- Swinging plate that carries a mixer's motor; it tilts 2.2° when the user presses.
- Datum: motor axis, z = 0 on the motor's mounting face, y to the rear; mm.
- Motor, below: 280 g, boss 17.5 across and 4.5 high, M4 screws at x ±14.5.
- Leaf hinge: clamped on top from y -39 to -29 by M4 screws at x ±28, y -34.
- Return springs, 8 across: push up with 5.5 N each at x ±29.5, y 0.
- Stop post, up to 10.4 across, at x 0, y 33, with rubber rings 17 across above and below the plate.
- Setting screw M4 at x 14.5, y 39, which works a switch underneath.
- Tether pivot: M3 screw at x 28, y -23.75.
- Room: posts beyond x ±44; turning parts from z 6 up.
- Worst push: 30 N down at the axis.
- Quantity: 8,000 a year.

Everything here mounts on flat faces, so a stamped plate does the job. It is S235, 4 mm thick and zinc plated.

Strength doesn't set the thickness. A 30 N push between hinge and stop gives about 640 N mm; across the motor's holes the section is 45 mm wide, so the stress is 640 / (45 × 4² / 6) = 5 MPa. Threads set it: 4 mm gives an M4 screw 5.7 turns, and still leaves 2 mm under the turning parts.

The plate is 72 mm wide at the hinge and over the springs, then narrows past the stop to a tail that is 44 mm wide at its end. The stop's hole is 12.5 mm, which clears the post by about 1 mm a side and leaves a ring of steel for the rubber to meet.

The two large holes are punched with the outline, at least 6.7 mm inside the edge. The motor's screw holes leave only 3.4 mm of steel to the boss's hole, less than the plate's thickness, so they are drilled afterwards. The four small threaded holes are drilled and tapped.

CAD program (CadQuery, mm):

```python
"""Motor plate."""

import cadquery as cq

THROW = 2.25
MOTOR_BOSS = 17.5
MOTOR_PITCH = 29
PLATE_T, PLATE_HALF, PLATE_WAIST, PLATE_TAIL, PIVOT_THREAD = 4, 36, 8, (22, 46), 3
HINGE_Y = -43
HINGE_X = 28
HINGE_FREE = 8
CLAMP_W = 10
STOP_Y = 33
STOP_HOLE = 12.5
STRIKER = (14.5, 39)
ARM_L = 26
LINK_L = 28
CLAMP_YS = [HINGE_Y + side * (HINGE_FREE + CLAMP_W) / 2 for side in (-1, 1)]  # the leaf's two clamps: on the mixer's base, on the plate
PIVOT = LINK_L, THROW - ARM_L
MOTOR_SCREWS = (-MOTOR_PITCH / 2, 0), (MOTOR_PITCH / 2, 0)


def rounded(corners, thickness):
    """A polygon from rows of x, y and corner radius."""
    body = cq.Workplane("XY").polyline([c[:2] for c in corners]).close().extrude(thickness)
    for x, y, r in corners:
        if r:
            corner = cq.selectors.NearestToPointSelector((x, y, thickness / 2))
            body = body.edges("|Z").edges(corner).fillet(r)
    return body


PLATE_SIDE = (PLATE_HALF, HINGE_Y + HINGE_FREE / 2, 2), (PLATE_HALF, PLATE_WAIST, 8), (*PLATE_TAIL, 6)  # x, y, corner radius
PLATE_OUTLINE = *PLATE_SIDE, *[(-x, y, r) for x, y, r in PLATE_SIDE[::-1]]
PLATE_HOLES = [((0, 0), MOTOR_BOSS + 0.2), ((0, STOP_Y), STOP_HOLE), *[(place, 4.5) for place in MOTOR_SCREWS]]
PLATE_THREADS = [(PIVOT, PIVOT_THREAD, 0.5), (STRIKER, 4, 0.7), *[((x, CLAMP_YS[1]), 4, 0.7) for x in (-HINGE_X, HINGE_X)]]

plate = rounded(PLATE_OUTLINE, PLATE_T)
for place, d, *_ in PLATE_HOLES + PLATE_THREADS:
    plate = plate.faces(">Z").workplane(origin=(0, 0, PLATE_T)).pushPoints([place]).hole(d)

result = plate
```
